Close the motor room in a robot's forearm. Two servo motors sit inside, and their cables bulge up to 14 mm out of the opening.

Measure along the forearm from the rear edge of the flat seam, and across from its middle. The seam is 294 × 126 mm with 14 mm corners. The opening runs from 10 to 287 mm and ±51 mm. Eight M5 threads lie at 26, 108, 190 and 272 mm, ±57 mm. A rubber gasket 0.5 mm thick goes between and should be squeezed to 0.4.

The wrist swings past in front, so nothing may reach beyond 296 mm. Outwards there is no fixed limit, but an air conduit slides over this side, and the arm gets knocked against fixtures. Weight counts out here. Fine metal dust must stay out. 800 a year.

The gasket wants a stiff, flat rim and the outside takes knocks, so I cast the cover in A356 and mill its seam. Thin sheet would bow between screws 82 mm apart and let dust past.

The cover stands 22 mm high. Its inside is 17 mm deep, 3 mm more than the cables need, which leaves a 5 mm crown. The inside walls taper by 6°, so the sand pattern draws easily.

Outside, the edges slope in and are rounded. The screws sit in scallops cut into the slope, on lands 7 mm above the seam. That keeps them short and their heads below the crown. The scallops' mouths reach 5.6 mm into the flat of the crown, where the sliding conduit would catch and chafe on a sharp edge, so they are rounded there by 3 mm. The rounding runs out as they turn down the slope; from there the patternmaker eases the edges by hand.

The rim follows the seam's outline and ends at 294 mm, clear of the wrist. The eight 5.5 mm holes are drilled in the same milling step as the seam, then the cover is painted.

CAD program (CadQuery, mm):

```python
"""Motor cover. The seam's rear edge lies at x = 452 and its plane at y = 36; z counts across from its middle, and +y points outwards."""

from math import radians, tan
import cadquery as cq

STOCK = 3  # a facing cut clears twice this height; the seam is cast with 2 mm to mill off
CLEAR = {3: 3.4, 4: 4.5, 5: 5.5, 6: 6.6, 8: 9, 10: 11, 12: 13.5, 16: 18}

NOTCH_X = 748
MOTOR_SEAM = 36
MOTOR_COVER_SCREWS = [(x, z) for x in (478, 560, 642, 724) for z in (-57, 57)]
# rectangles: x from and to, z from and to, corner radius
MOTOR_SEAM_LINE = (452, NOTCH_X - 2, -63, 63, 14)
MOTOR_COVER_ROOM = (463, 736, -45, 45, 12)


def lofted(rectangle, *sections):
    """A ruled solid through sections (y, inset) of a rounded rectangle."""
    u0, u1, v0, v1, radius = rectangle
    sketches = [
        cq.Sketch()
        .rect(u1 - u0 - 2 * inset, v1 - v0 - 2 * inset)
        .vertices()
        .fillet(radius - inset)
        .moved(cq.Location(cq.Vector(0, 0, -y)))
        for y, inset in sections
    ]
    return (
        cq.Workplane("XZ", origin=((u0 + u1) / 2, 0, (v0 + v1) / 2))
        .placeSketch(*sketches)
        .loft(ruled=True)
    )


def drafted(rectangle, start, end, draft):
    """A pad that narrows from start to end."""
    return lofted(rectangle, (start, 0), (end, abs(end - start) * tan(radians(draft))))


cover = (
    lofted(MOTOR_SEAM_LINE, (MOTOR_SEAM - 2, 0.4), (MOTOR_SEAM + 10, 0.8), (MOTOR_SEAM + 22, 8))
    .faces(">Y")
    .edges()
    .fillet(5)
)

for x, z in MOTOR_COVER_SCREWS:
    scallop = (x - 9, x + 9, *sorted((z * 0.85, z * 1.4)), 7)
    # a slab just clear of the crown, blended into the cutter, rounds the scallop's mouth for the conduit; down the slope the patternmaker eases the edges
    slab = lofted(
        (x - 20, x + 20, *sorted((z * 0.6, z * 1.6)), 8),
        (MOTOR_SEAM + 22.05, 0),
        (MOTOR_SEAM + 32, 0),
    )
    cutter = (
        drafted(scallop, MOTOR_SEAM + 23, MOTOR_SEAM + 7, draft=8)
        .union(slab)
        .faces(">Y[-2]")
        .edges()
        .fillet(3)
    )
    cover = cover.cut(cutter)

motor_cover_room = (
    drafted(MOTOR_COVER_ROOM, MOTOR_SEAM - 2, MOTOR_SEAM + 17, draft=6)
    .faces(">Y")
    .edges()
    .fillet(4)
)
cover = cover.cut(motor_cover_room)

# seam
seam = cq.Workplane("XZ", origin=(599, MOTOR_SEAM, 0)).rect(308, 136).extrude(2 * STOCK)
cover = cover.cut(seam)

# screw holes
result = (
    cover.copyWorkplane(cq.Workplane("XZ", origin=(0, MOTOR_SEAM, 0)))
    .pushPoints(MOTOR_COVER_SCREWS)
    .hole(CLEAR[5])
)
```
